- Sliding beam of a cantilever axis; carries a tool plate at each end. 300 a year.
- Datum: the guide shafts' axes, z = 0, y = 0 midway. Two 16 mm steel shafts run along it at y = ±26.
- They run in open bushings, 26 mm outside, whose 78 degree gaps face the arm. The blocks round them have inner faces at y = ±14.5 and a mouth 16 mm high.
- The housing is 140 mm long, with a 2.5 mm buffer at each end. Stroke between buffers: 135 mm.
- End plates: two M4 screws each at y = ±9, z = 12.5. They are 44 mm high with their top edge at z = 25, and have a 16 mm bore through their middle, at z = 3, which the arm keeps clear along its whole length.
- Top: takes size 8 slot nuts.
- Underside at z = -11: holds belt sliders with a T-head 21 wide and 2.4 thick on a neck 7.2 wide.
- Load: 120 N down, 169.5 mm beyond the front bushings.

One section along the whole length, with slots above and below, calls for an extrusion; one die serves every arm. The length follows from the housing: 140 + 135 + 2 × 2.5 = 280 mm.

The body is 27 mm wide, which leaves 1 mm to each guide block, and 36 mm high. Its second moment is about 59,000 mm⁴, so the load's 20.3 Nm stresses it to only about 6 MPa. Stiffness matters more than strength here, and the hollow middle saves moving mass.

Wings taper from 13 to 8 mm in height to pass through the bushings' gaps. Each ends in a concave seat along its shaft, with 0.1 mm left for a bond. The seats are milled after extrusion, because a die doesn't hold that accuracy. The ends are milled square and tapped M4. The lower slot is 22 mm wide inside and 3 mm high, so the sliders move freely.

The model, in CadQuery:

```python
"""Arm."""

import cadquery as cq

PITCH = {2.5: 0.45, 3: 0.5, 4: 0.7, 5: 0.8, 6: 1.0}
TAP_DRILL = {2.5: 2.05, 3: 2.5, 4: 3.3, 5: 4.2, 6: 5.0}
BASE_H, FRAME_H, PLATE_H, BLOCK_H = 35, 17, 12, 44
FRAME_Z = BASE_H
PLATE_Z = FRAME_Z + FRAME_H
BLOCK_Z = PLATE_Z + PLATE_H
TOP_Z = BLOCK_Z + BLOCK_H
SHAFT_D, SHAFT_Y, SHAFT_Z = 16, 26, 83
BOND = 0.1
ARM_L, ARM_W = 280, 27
ARM_TOP = TOP_Z - SHAFT_Z
ARM_BOTTOM = -11
SLOT_MOUTH, SLOT_W, SLOT_DEPTH, SLOT_LIP = 8, 16, 9, 3  # T-slot for size 8 nuts
WING_ROOT, WING_TIP, WING_Y = 13, 8, 19
VOID_W, VOID_H, VOID_Z = 22, 13, 1.5
TRACK_MOUTH, TRACK_W, TRACK_LIP, TRACK_H = 8, 22, 1.5, 3  # T-slot of the sliders
PORT_Y, PORT_Z, PORT_TAP = 9, 12.5, 12
END_H = 44
END_BORE = 16
END_MID = ARM_TOP - END_H / 2


def face(origin, normal):
    """The plane at origin whose z is the outward normal; its x is the piece's x (y on an end face)."""
    return cq.Plane(origin=origin, xDir=(0, 1, 0) if normal[0] else (1, 0, 0), normal=normal)


def tap(plane, points, m, depth):
    """Blind threads down from the points on the plane, drilled three pitches deeper."""
    thread = cq.Workplane(plane).pushPoints(points).circle(m / 2).extrude(-depth)
    core = cq.Workplane(plane).pushPoints(points).circle(TAP_DRILL[m] / 2).extrude(-(depth + 3 * PITCH[m]))
    return thread.union(core)


def bar(width, height, z, radius=0.0):
    """A bar along the arm's whole length, centred at height z, with its long edges rounded."""
    b = cq.Workplane("XY").box(ARM_L, width, height)
    if radius:
        b = b.edges("|X").fillet(radius)
    return b.translate((0, 0, z))


def arm_extrusion():
    """The arm's extrusion; its wings carry the shafts and pass through the bushings' gaps."""
    wing = [(ARM_W / 2, -WING_ROOT / 2), (WING_Y, -WING_TIP / 2), (WING_Y, WING_TIP / 2), (ARM_W / 2, WING_ROOT / 2)]
    wings = (
        cq.Workplane("YZ")
        .polyline(wing + [(-y, -z) for y, z in wing])
        .close()
        .extrude(ARM_L / 2, both=True)
    )
    shafts = (
        cq.Workplane("YZ")
        .pushPoints([(SHAFT_Y - BOND, 0), (BOND - SHAFT_Y, 0)])
        .circle(SHAFT_D / 2)
        .extrude(ARM_L / 2, both=True)
    )
    # The void takes in the lower half of the bore
    bore = (
        cq.Workplane("YZ")
        .moveTo(-END_BORE / 2, END_MID)
        .threePointArc((0, END_MID + END_BORE / 2), (END_BORE / 2, END_MID))
        .close()
        .extrude(ARM_L / 2, both=True)
    )
    return (
        bar(ARM_W, ARM_TOP - ARM_BOTTOM, (ARM_TOP + ARM_BOTTOM) / 2)
        .union(wings)
        .cut(shafts)
        .cut(bar(SLOT_MOUTH, 2 * SLOT_DEPTH, ARM_TOP))
        .cut(bar(SLOT_W, SLOT_DEPTH - SLOT_LIP, ARM_TOP - (SLOT_LIP + SLOT_DEPTH) / 2, 0.5))
        .cut(bar(TRACK_MOUTH, 2 * (TRACK_LIP + TRACK_H), ARM_BOTTOM))
        .cut(bar(TRACK_W, TRACK_H, ARM_BOTTOM + TRACK_LIP + TRACK_H / 2, 0.5))
        .cut(bar(VOID_W, VOID_H, VOID_Z, 3))
        .cut(bore)
    )


result = arm_extrusion()
for s in (1, -1):
    end = face((s * ARM_L / 2, 0, PORT_Z), (s, 0, 0))
    result = result.cut(tap(end, [(PORT_Y, 0), (-PORT_Y, 0)], 4, PORT_TAP))
```
